Design the front of a wardrobe drawer. x is from mid-width, z from the front's lower edge.

1. The bay is 954 mm wide, and the front must stay 50 mm clear of each upright, for door hinges.
2. The next part above starts at z 148. Fingers need a 25 mm slot over the front.
3. Behind it, the drawer sides are 18 mm thick, centred at x ±380. Each takes a cam bolt at z 80 and a dowel at z 48.
4. A 4 mm drawer bottom, 757 mm wide, has its underside at z 22 and reaches 7.5 mm into the front. A rail below it has dowels at x ±24, z 13.
5. A finger channel is glued on by a tang 4.2 mm thick and 8 mm long, from z 104.6 up.
6. Worst pull: 200 N.
7. All edges show. 1,800 a year.

Clearances set the outline. At 840 mm wide the front leaves 57 mm to each upright, and at 122 mm high it leaves a 26 mm slot for fingers.

It is 18 mm melamine-faced MDF, cut to 838 by 120 mm and banded all round with 1 mm. Everything else is in the rear face, so the router does it in one set-up and the visible face stays whole.

Both grooves are 4.4 mm wide and 8 mm deep, so one cutter makes them, and 10 mm of board remains. The upper one runs the full length for the channel's tang. The lower one is 762 mm long and stops inside the ends, where it would otherwise show.

A 200 N pull is shared by two cam bolts in 5 mm holes, one in line with each drawer side. Dowels carry the weight. All these holes are 12 mm deep and leave 6 mm.

The model, in CadQuery:

```python
"""Drawer front."""

import cadquery as cq

T = 18
BAND_T = 1                      # ABS edge band on each edge that shows; the board is cut short by so much
DEPTH = 556
FRONT = -DEPTH / 2
DOWEL_D = 8
FACE_DEPTH = 12
SYSTEM_D = 5
FRONT_W = 840
FRONT_H = 122
DRAWER_Y = FRONT + 30
PULL_Z = 104.5
RUNNER_SPACE = 13                                   # the runner takes up 12.7 to 13.2
BOX_W = FRONT_W - 2 * (T + RUNNER_SPACE)
BOX_Z = 4
BOX_ROWS = (80, 48)
GROOVE_W = 4.4
GROOVE_DEPTH = 8
GROOVE_Z = BOX_Z + T
MUNTIN_DOWELS = 48


def span(size, middle=0):
    return middle - size / 2, middle + size / 2


rear = DRAWER_Y + T
fastener_z, dowel_z = BOX_ROWS
seam_x = span(BOX_W - T)

result = (
    cq.Workplane("XY", origin=(0, DRAWER_Y, BAND_T))
    .box(FRONT_W - 2 * BAND_T, T, FRONT_H - 2 * BAND_T, centered=(True, False, False))
    .faces(">Y")
    .workplane(origin=(0, rear, 0))
    .pushPoints([(0, PULL_Z + GROOVE_W / 2)])
    .rect(FRONT_W, GROOVE_W)
    .cutBlind(-GROOVE_DEPTH)
    .pushPoints([(0, GROOVE_Z + GROOVE_W / 2)])
    .slot2D(BOX_W - 2 * (T - GROOVE_DEPTH) + GROOVE_W, GROOVE_W)
    .cutBlind(-GROOVE_DEPTH)
    .pushPoints([(x, fastener_z) for x in seam_x])
    .hole(SYSTEM_D, FACE_DEPTH)
    .pushPoints([(x, dowel_z) for x in seam_x])
    .hole(DOWEL_D, FACE_DEPTH)
    .pushPoints([(x, BOX_Z + T / 2) for x in span(MUNTIN_DOWELS)])
    .hole(DOWEL_D, FACE_DEPTH)
)
```
